The battery cover of a wooden game controller slides along behind its back plate and must latch at the end of its travel. This part is what it latches to. It also ties the back plate to the face.

Datum: the back plate's rear face. The back plate is 2.5 mm thick, then come 5 mm of air and the 2.5 mm face plate. Both have a slot 12.92 x 2.5 mm in line, its long side square to the cover's travel.

The cover is 2.5 mm thick, with its middle plane 14.05 mm behind the datum. It ends in two springy prongs, 8.8 mm over their outer flanks. Barbs on the flanks measure 10.2 mm across and must hook behind this part, yet pass when the prongs are pinched.

Someone will tug the shut cover with 20 N. 20,000 a year.

A tongue through two 2.5 mm slots means a flat piece, laser-cut from 2.5 mm plywood with its face grain along the tongue.

The tongue is 13 mm wide, 0.08 mm tight, and reaches 10 mm to end flush with the face. Behind the back plate the post widens to 17 mm, and those shoulders stop it there. It stands 18.3 mm out.

The latch is a slot 9 x 3.1 mm around the cover's plane. The prongs pass with 0.1 mm a side, the barbs catch by 0.6 mm a side, and the cover has 0.3 mm of play above and below. The slot leaves 4 mm of wood at each side and 2.7 mm at the end, with corners rounded to 1.5 mm.

A 20 N tug bends the post at the tongue's root: 20 x 14.05 / (13 x 2.5² / 6) = 21 MPa. This is its highest stress, and the grain runs the right way for it.

CAD program (CadQuery, mm):

```python
"""Pad post. Goes through both plates from behind and takes the cell cover's prongs. y is the gamepad's depth: 0 at the face plate's front, -10 at the back plate's rear face, the datum."""

import cadquery as cq

PLY = 2.5  # set, with the kerf, to each batch of sheet as measured
SLIP = 0.3  # play where a piece slides into a laser-cut opening
LEAD_IN = 0.4  # on the corners of tabs
AAA = (10.3, 44.3, 2, 52, 24, 12.5, (-15, 15), 6.8)
PAD_GAP = 5
PAD_POST_TAB = 13
PAD_POST_W = 17
BACK_Z = -2 * PLY - PAD_GAP
COVER_Z = BACK_Z - AAA[5] - SLIP - PLY
COVER_TAB = 9
RAIL = 3


def tabs(length, over):
    """A pair of tabs, pointing up and down y, with their lead-ins."""
    return cq.Workplane("XY").rect(length, over).extrude(PLY).edges("|Z").chamfer(LEAD_IN)


height = BACK_Z - COVER_Z + RAIL

post = (
    cq.Workplane("XY")
    .center(0, BACK_Z - height / 2)
    .rect(PAD_POST_W, height)
    .extrude(PLY)
    .edges("|Z and <Y")
    .fillet(1.5)
    .union(tabs(PAD_POST_TAB, -2 * BACK_Z).translate((0, BACK_Z, 0)))
    .cut(
        cq.Workplane("XY")
        .center(0, COVER_Z + PLY / 2)
        .rect(COVER_TAB, PLY + 2 * SLIP)
        .extrude(PLY)
    )
)

result = post
```
